- Raises a robot arm above the deck of a mobile platform. Datum: deck face z = 0, on the arm's vertical axis.
- Deck: four M8 threads on a 132 mm circle, at 45° and every 90°. Up to 170 mm across may be covered.
- The arm's foot sits on top, 240 to 300 mm above the deck. It is 149 mm across with a 106 mm opening.
- Four M8 bolts come down through the foot on the same circle and angles, and reach 14 mm below its face.
- Two 8 mm pins locate the foot, 60 mm either side of the axis at 0° and 180°.
- Load: 26 kg with the workpiece, and 150 N m of tilt or twist.
- It must be bolted to the deck, and freed, with the arm in place.
- Indoors, with splashes. 4,000 a year.

The bolts decide this part, not its strength. A plain tube 149 mm across and 108 mm inside sees 150,000 × 74.5 / 17.5 million = 0.6 MPa from the tilt, and still under 1 MPa where bolt pockets cut it. Its 20.5 mm wall is there to hold M8 threads on the 132 mm circle, with 4.5 mm of metal outside them.

Heavy extruded 6061-T6 tube needs only turning to give two square faces 280 mm apart. It is then anodised.

With the arm in place the deck bolts can be reached only from the side. Four milled pockets, 26 mm wide and 70 mm high, open outward and leave an 18 mm floor under each bolt head. Their backs stand 57 mm from the axis. That clears a 13 mm head by 2.5 mm and keeps 3 mm of wall, so the bore stays closed.

The top has threads 17 mm deep and two reamed holes for the pins.

The part in FreeCAD (millimetres):

```python
"""Pedestal."""

import math
import FreeCAD as App
import Part
from FreeCAD import Vector

PEDESTAL_HEIGHT = 280
LEAD_IN = 0.5
PITCH = {2: 0.4, 3: 0.5, 4: 0.7, 5: 0.8, 6: 1, 8: 1.25}
CLEARANCE = {2: 2.4, 3: 3.4, 4: 4.5, 5: 5.5, 6: 6.6, 8: 8.5}


class FOOT:
    radius = 74.5
    circle = 66
    pin = 8
    pin_at = 60
    pin_depth = 8


class PEDESTAL:
    bore = 54
    pocket_width = 26
    pocket = (18, 88)
    pocket_floor = 57
    corner = 5.5


UP, DOWN = Vector(0, 0, 1), Vector(0, 0, -1)


def sin(angle):
    return math.sin(math.radians(angle))


def cos(angle):
    return math.cos(math.radians(angle))


def polar(radius, angle, z=0):
    return Vector(radius * cos(angle), radius * sin(angle), z)


def spaced(count, first=0):
    return [first + 360 * k / count for k in range(count)]


def drill_for(kind, d, depth):
    """The drill under a hole, and how deep its full diameter goes."""
    if kind == "tapped":
        return round(d - PITCH[d] + 0.01, 1), depth + 3 * PITCH[d]
    return round(d - (0.5 if d > 13 else 0.2 if d > 5 else 0.1), 1), depth + 0.8


def blind_hole(kind, d, depth, at):
    """The solid that a tapped or reamed hole takes away, down from at."""
    drill, deep = drill_for(kind, d, depth)
    top = 1
    start = at + UP * top
    bore = Part.makeCylinder(d / 2, depth + top, start, DOWN)
    core = Part.makeCylinder(drill / 2, deep + top, start, DOWN)
    tip = Part.makeCone(drill / 2, 0, 0.3 * drill, at + DOWN * deep, DOWN)
    return bore.fuse(core).fuse(tip)


BOLT_ANGLES = spaced(4, 45)


def pedestal_tube():
    outside = Part.makeCylinder(FOOT.radius, PEDESTAL_HEIGHT)
    tube = outside.cut(Part.makeCylinder(PEDESTAL.bore, PEDESTAL_HEIGHT + 2, Vector(0, 0, -1)))
    rims = [e for e in tube.Edges if isinstance(e.Curve, Part.Circle)]
    return tube.makeChamfer(LEAD_IN, rims)


def pedestal_pocket(angle):
    low, high = PEDESTAL.pocket
    pocket = Part.makeBox(FOOT.radius, PEDESTAL.pocket_width, high - low,
                          Vector(PEDESTAL.pocket_floor, -PEDESTAL.pocket_width / 2, low))
    corners = [e for e in pocket.Edges if e.BoundBox.XLength > 1]
    return pocket.makeFillet(PEDESTAL.corner, corners).rotated(Vector(0, 0, 0), UP, angle)


def pedestal_holes():
    # the clearance holes run out into the pockets
    return [*[Part.makeCylinder(CLEARANCE[8] / 2, PEDESTAL.pocket[0] + 2, polar(FOOT.circle, a, -1)) for a in BOLT_ANGLES],
            *[blind_hole("tapped", 8, 17, polar(FOOT.circle, a, PEDESTAL_HEIGHT)) for a in BOLT_ANGLES],
            *[blind_hole("reamed", FOOT.pin - 0.02, FOOT.pin_depth + 1, polar(FOOT.pin_at, a, PEDESTAL_HEIGHT)) for a in (0, 180)]]


pedestal = pedestal_tube()
for angle in BOLT_ANGLES:
    pedestal = pedestal.cut(pedestal_pocket(angle))
for hole in pedestal_holes():
    pedestal = pedestal.cut(hole)

result = pedestal.removeSplitter()
Part.show(result)
```
